Carries the shoulder gear's torque into a robot's arm, and one side of the arm on its bearing. Datum: the arm's middle plane on the shoulder axis; z outward, in mm.

- Arm: 124 H7 recess with its floor at z 19; eight M6 threads on a 106 circle.
- Arm bearing: inner ring 70 × 8 wide, at z 33 to 41.
- A fixed ring of 81 bore surrounds the hub from z 30 outward.
- Gear cup: flat face at z 45 with a 32 pilot hole, a 64 boss, and eight 11 holes on a 48 circle for M10 screws that enter 21.
- The gear's input shaft runs inside, in bearings 15 × 28 × 7 at z 19 to 26 and 37 to 44, and must be true to the cup.
- Torque: 400 N m, 650 at peak, both ways.
- 40 pieces a year.

Everything here shares one axis, so the hub is a turned piece, with the screw holes added on the mill. Pilot, bearing journal, cup spigot and the input bearing's seat at z 37 are turned in one clamping. The seat at z 19 opens the other way, beyond the 24 bore, so the hub is turned round for it and trued on the journal to within 0.01 mm on the dial. That keeps the input shaft true to the cup.

Friction carries the torque. At 650 N m and a friction of 0.15, each M10 on the cup must clamp with 650 / 0.024 / 8 / 0.15 = 23 kN, and each M6 on the arm with 10 kN. Screws of class 12.9 give about 44 and 15 kN.

At 15 kN an M6 head presses on its 44 mm² seat with about 340 MPa. That is beyond the yield of 6061 but not of 7075-T6, so I use 7075.

The 10 mm flange ends at z 29, 1 mm short of the fixed ring. The M6 heads are sunk 6 mm to stay below it. The M10 threads run right through, 26 mm.

CAD program (CadQuery, mm):

```python
"""Drive hub."""

import cadquery as cq

CLEAR = {3: 3.4, 4: 4.5, 5: 5.5, 6: 6.6, 8: 9, 10: 11, 12: 12.5, 16: 16.5, 20: 21}  # ISO 273 medium up to M10, closer above
COUNTERBORE = {3: 6.5, 4: 8, 5: 10, 6: 11, 8: 15, 10: 18}
LEAD_IN = 0.5
BEARINGS = {"6205": (25, 52, 15), "6908": (40, 62, 12), "6902": (15, 28, 7), "6805": (25, 37, 7), "6803": (17, 26, 5), "6801": (12, 21, 5),
            "RA7008": (70, 86, 8), "30202": (15, 35, 11.75), "32905": (25, 42, 12), "32906": (30, 47, 12)}
BEARING_GRIP = dict.fromkeys(BEARINGS, 0.015) | {"6902": 0.012, "6908": 0.02, "RA7008": -0.02}
SEATS = {size: (d + BEARING_GRIP[size], outer - BEARING_GRIP[size], width) for size, (d, outer, width) in BEARINGS.items()}  # journal, seat and depth
PLATE_Z = (33, 50)
SHOULDER_HUB_D = 124
SHOULDER_HUB_Z = 19
HUB_CIRCLE = 106
HUB_SCREWS = 8
HUB_PLAY = 0.03
HUB_TOP = 29
SPINDLE_BEARING_Z = (19, 37)
CUP_Z = 45
CUP_BOSS = 64
CUP_PILOT = 32
CUP_CIRCLE = 48
CUP_THREAD = 10

JOURNAL_END = PLATE_Z[0] + BEARINGS["RA7008"][2]

journal = SEATS["RA7008"][0]
(_, seat, width), (inner, outer) = SEATS["6902"], SPINDLE_BEARING_Z

# the section's corners (diameter, z)
corners = [
    (SHOULDER_HUB_D - HUB_PLAY, SHOULDER_HUB_Z),
    (SHOULDER_HUB_D - HUB_PLAY, HUB_TOP),
    (journal + 5, HUB_TOP),
    (journal + 5, PLATE_Z[0]),
    (journal, PLATE_Z[0]),
    (journal, JOURNAL_END - LEAD_IN),
    (journal - 2 * LEAD_IN, JOURNAL_END),
    (CUP_BOSS, JOURNAL_END),
    (CUP_BOSS, CUP_Z),
    (CUP_PILOT - 0.03, CUP_Z),
    (CUP_PILOT - 0.03, CUP_Z + 4),
    (seat, CUP_Z + 4),
    (seat, outer),
    (24, outer),
    (24, inner + width),
    (seat, inner + width),
    (seat, inner),
]

hub = (
    cq.Workplane("XZ")
    .polyline([(d / 2, z) for d, z in corners])
    .close()
    .revolve(360, (0, 0, 0), (0, 1, 0))
)

# lead-ins at both ends, outside and in the bearing seats
hub = hub.faces("<Z or >Z").edges().chamfer(LEAD_IN)

# counterbored M6 screws in the flange
hub = (
    hub.copyWorkplane(cq.Workplane("XY", origin=(0, 0, HUB_TOP)))
    .polarArray(HUB_CIRCLE / 2, 22.5, 360, HUB_SCREWS)
    .cboreHole(CLEAR[6], COUNTERBORE[6], 6)
)

# tapped holes for the cup
hub = (
    hub.copyWorkplane(cq.Workplane("XY", origin=(0, 0, CUP_Z)))
    .polarArray(CUP_CIRCLE / 2, 0, 360, 8)
    .hole(CUP_THREAD)
)

result = hub
```
